The battery case of a sewer float is an open box of 2 mm aluminium sheet, 72 × 200 mm outside, and needs a stiff rim for a removable lid. Square bars of 6 mm stand inside its four corners, flush with the top of the walls. Two batteries, together 47 × 140 mm, must pass through from above. The lid is 4 mm thick and is held by eight M4 × 10 screws, 5 mm inside the outline: three on each long side, 68 mm apart, and one in the middle of each short side. Between rim and lid lies a soft seal, 3 mm thick when free, that must be squeezed to 2 mm and no further. Nothing may leak to IP67, not even past a screw. One is needed a year.

I cut the frame from plate and mill it, in an alloy that welds to the sheet walls. It is 11.5 mm wide and 6 mm thick. The opening is 49 × 177 mm, so the batteries pass with 1 mm on each side.

The lid screws must not decide how hard the seal is pressed. Each one enters a 7 mm boss that stands 2 mm above the sealing face, and the lid comes to rest on it. Inboard of the bosses, 3 mm of unbroken face remains for the seal, so the screws stand outside it.

A spigot reaches 4 mm down between the walls with 0.3 mm of play. It centres the rim for welding. It also gives the screw holes depth: they end inside it, with about 2.4 mm of metal under the drill's point, so they stay blind. Its corners are cut off by 12.5 mm to pass the corner bars.

The part in build123d (millimetres):

```python
"""Case rim."""

from math import radians, tan
from typing import NamedTuple
from build123d import *

CASE_L = 72
CASE_W = 200
CASE_T = 2
CASE_RIM_W = 11.5
CASE_RIM_T = 6
CASE_GASKET_T = 2
CASE_LID_T = 4
CASE_LID_EDGE, CASE_LID_SCREW_L, CASE_STOP_D = 5, 10, 7  # each screw draws the lid down on a boss, so the gasket is squeezed by a third and no more
CASE_LID_SCREWS = [(x * (CASE_L / 2 - CASE_LID_EDGE), y) for x in (-1, 1) for y in (-68, 0, 68)] + [(0, y * (CASE_W / 2 - CASE_LID_EDGE)) for y in (-1, 1)]
CASE_SPIGOT, CASE_SPIGOT_PLAY, CASE_SPIGOT_CORNER = 4, 0.3, 12.5  # the rim reaches down between the walls, and keeps the screw holes blind
PITCH = {3: 0.5, 4: 0.7, 5: 0.8, 6: 1, 8: 1.25, 10: 1.5, 11: 1, 12: 1.5, 14: 1.5, 16: 1.5, 20: 1.5}
DRILL_POINT = 118
DOWN = (0, 0, -1)
ON_BASE = (Align.CENTER, Align.CENTER, Align.MIN)


class Bore(NamedTuple):
    at: tuple
    way: tuple
    d: float
    depth: float  # of the full diameter
    thread: float = 0  # tapped length; d is then the major diameter
    sink: float = 0  # countersink


def tapped(at, way, d, length):
    return Bore(at, way, d, length + 2 * PITCH[d], length)


def drill(bores):
    """Cuts drilled, tapped and countersunk holes in the piece that is being built."""
    for b in bores:
        core = (b.d - PITCH[b.d] if b.thread else b.d) / 2
        mouth = [(b.sink / 2, 0), (b.d / 2, (b.sink - b.d) / 2)] if b.sink else [(b.d / 2, 0)]
        wall = [(b.d / 2, b.thread), (core, b.thread)] if b.thread else []
        point = b.depth + core / tan(radians(DRILL_POINT / 2))
        side = Plane(b.at, z_dir=b.way)
        with BuildSketch(Plane(b.at, x_dir=side.x_dir, z_dir=-side.y_dir)) as section:
            Polygon((0, 0), *mouth, *wall, (core, b.depth), (0, point), align=None)
        revolve(section.sketch, Axis(b.at, b.way), mode=Mode.SUBTRACT)


def case_frame():
    with BuildSketch() as flat:
        Rectangle(CASE_L, CASE_W)
        RectangleRounded(CASE_L - 2 * CASE_RIM_W, CASE_W - 2 * CASE_RIM_W, 2, mode=Mode.SUBTRACT)
    return flat.sketch


CASE_RIM_TOP = CASE_RIM_T + CASE_GASKET_T
CASE_RIM_BORES = [tapped((x, y, CASE_RIM_TOP), DOWN, 4, CASE_LID_SCREW_L - CASE_LID_T + 1.2) for x, y in CASE_LID_SCREWS]


def spigot_outline():
    """Its corners pass the corner bars."""
    with BuildSketch() as flat:
        Rectangle(CASE_L - 2 * (CASE_T + CASE_SPIGOT_PLAY), CASE_W - 2 * (CASE_T + CASE_SPIGOT_PLAY))
        chamfer(flat.vertices(), CASE_SPIGOT_CORNER)
    return flat.sketch


with BuildPart() as rim:
    extrude(case_frame(), CASE_RIM_T)
    extrude(case_frame() & spigot_outline(), CASE_SPIGOT, dir=DOWN)
    with Locations(*CASE_LID_SCREWS):
        Cylinder(CASE_STOP_D / 2, CASE_RIM_TOP, align=ON_BASE)
    drill(CASE_RIM_BORES)

result = rim.part
```
